Four drives on edge plug into this circuit board, and cooling air, 2.5 l/s, leaves through it. From the middle of its lower edge, SFF-8482 receptacles sit at x = -62.05, -27.05, 7.95 and 42.95, y = 34.6, each with two 1.4 mm pegs. On the rear come an SFF-8087 socket, its 1.55 mm peg holes at x = -7.15 and 8.85, y = 76.3, and two four-pin power headers, their pins 5.08 mm apart at x = -58.6, down from y = 104.4 and 77.1. The board stands on ledges at y = 0, behind a body 146 mm wide that it mustn't overhang. Hooks of 1 mm steel pass through it at x = ±67.5, with throats at y = 24 and 100 and noses 8 mm higher, and at x = -2.8 with its throat at y = 44.8 and its nose 0.1 mm clear of the board. It drops 9 mm onto them, and a screw retainer 4.9 mm across fits at (0, 5). Each drive pushes with 40 N; the receptacles may give 0.5 mm. 20,000 a year.

Stiffness comes first, because air openings take a quarter of the area. FR4 2.4 mm thick is 3.4 times as stiff as the common 1.6 mm, and six layers give power and ground their own planes. Beside the windows, though, only strips 10.2 and 18 mm high carry a drive's push across. With the middle hook halving the 135 mm span, the board itself gives about 0.3 mm at 22 GPa, the play at that hook included; the hooks' own give comes on top, has 0.2 mm left and is to be tested.

The outline is 143 x 114 mm. Six windows and a notch in the top edge open about 41 cm², so air leaves at 0.6 m/s. The receptacles sit on the webs beside the lower windows, and the middle hook uses one of those windows.

Four slots, 3.8 x 19 mm, take the side hooks. They are long enough to pass the noses with the board raised 9 mm, and their upper ends stop 1 mm above the throats, so the ledges carry the weight. All inside corners are round, as a router leaves them. Eight plated holes, in two rows of four, take the pins of the power headers; without them the headers couldn't be soldered in and the drives would get no power. They are drawn 1.8 mm wide, measured after plating. The brief names no make of header, so this size must be checked against the data sheet of the one bought before the board is made.

CAD program (FreeCAD, mm):

```python
"""Backplane."""

import FreeCAD as App
import Part
from FreeCAD import Vector

T, R = 1, 1  # the hooks' sheet: thickness, inside radius
MID = T / 2
SIDES = (-1, 1)
PITCH = 35
BAYS = [PITCH * (i - 1.5) for i in range(4)]
HOOK_X = 67
HOOK_ZS = ((18, 40), (94, 113))
THROAT_Z = 6
SCREW_Z = 5
BOARD_W, BOARD_H, BOARD_R = 143, 114, 3
BOARD_T = 2.4  # six layers
WINDOW_Y, WINDOW_H = 28, 35.6
WINDOWS = [((x + 8.9, WINDOW_Y), 18.6, WINDOW_H) for x in BAYS[:3]] + [((55.5, WINDOW_Y), 10.5, WINDOW_H), ((-33.8, 75.5), 20.2, 23.5), ((44.4, 75.5), 33, 23.5)]
WINDOW_R, BOARD_NOTCH_W, BOARD_NOTCH_Y = 3.5, 25.5, 92.2
SLOT_X, SLOT_W, SLOT_R, SLOT_DROP = HOOK_X + MID, 3.8, 1.5, 12
DATA_X, DATA_Y, DATA_PEG_PITCH, DATA_PEG_D = 0.85, 76.3, 16, 1.55  # pegs of the SFF-8087 socket on the rear
HEADER_X, HEADER_YS, HEADER_PITCH = -58.6, (104.4, 77.1), 5.08  # pin 1 of two power headers on the rear, the others below it
HEADER_PINS, HEADER_HOLE = 4, 1.8  # plated, finished size; check against the header's data sheet
SOCKETS = [(x - 9.55, 34.6) for x in BAYS]  # SFF-8323: 3.5 from the drive's base, 20.7 below its middle
SOCKET_L = 36
LOCKS, LOCK_HOLE = [(-1.2, side * (SOCKET_L + 2.5) / 2) for side in SIDES], 1.5  # holes for a receptacle's two pegs, from its middle
RETAINER_HOLE = 5


def rounded_plate(centre, w, h, r):
    x, y = centre
    plate = Part.makeBox(w, h, BOARD_T, Vector(x - w / 2, y - h / 2, 0))
    return plate.makeFillet(r, [e for e in plate.Edges if abs(e.Vertexes[0].Z - e.Vertexes[1].Z) > BOARD_T / 2])


def holes(points, d):
    return [Part.makeCylinder(d / 2, BOARD_T, Vector(x, y, 0)) for x, y in points]


board = rounded_plate((0, BOARD_H / 2), BOARD_W, BOARD_H, BOARD_R)

cutters = []
for centre, w, h in WINDOWS + [((0, BOARD_H), BOARD_NOTCH_W, 2 * (BOARD_H - BOARD_NOTCH_Y))]:
    cutters.append(rounded_plate(centre, w, h, WINDOW_R))

slot_h = SLOT_DROP + THROAT_Z + R
for low, _ in HOOK_ZS:
    for side in SIDES:
        cutters.append(rounded_plate((side * SLOT_X, low - SLOT_DROP + slot_h / 2), SLOT_W, slot_h, SLOT_R))

cutters += holes([(0, SCREW_Z)], RETAINER_HOLE)
cutters += holes([(x + dx, y + dy) for x, y in SOCKETS for dx, dy in LOCKS], LOCK_HOLE)
cutters += holes([(DATA_X + side * DATA_PEG_PITCH / 2, DATA_Y) for side in SIDES], DATA_PEG_D)
cutters += holes([(HEADER_X, y - i * HEADER_PITCH) for y in HEADER_YS for i in range(HEADER_PINS)], HEADER_HOLE)

result = board.cut(cutters)
Part.show(result)
```
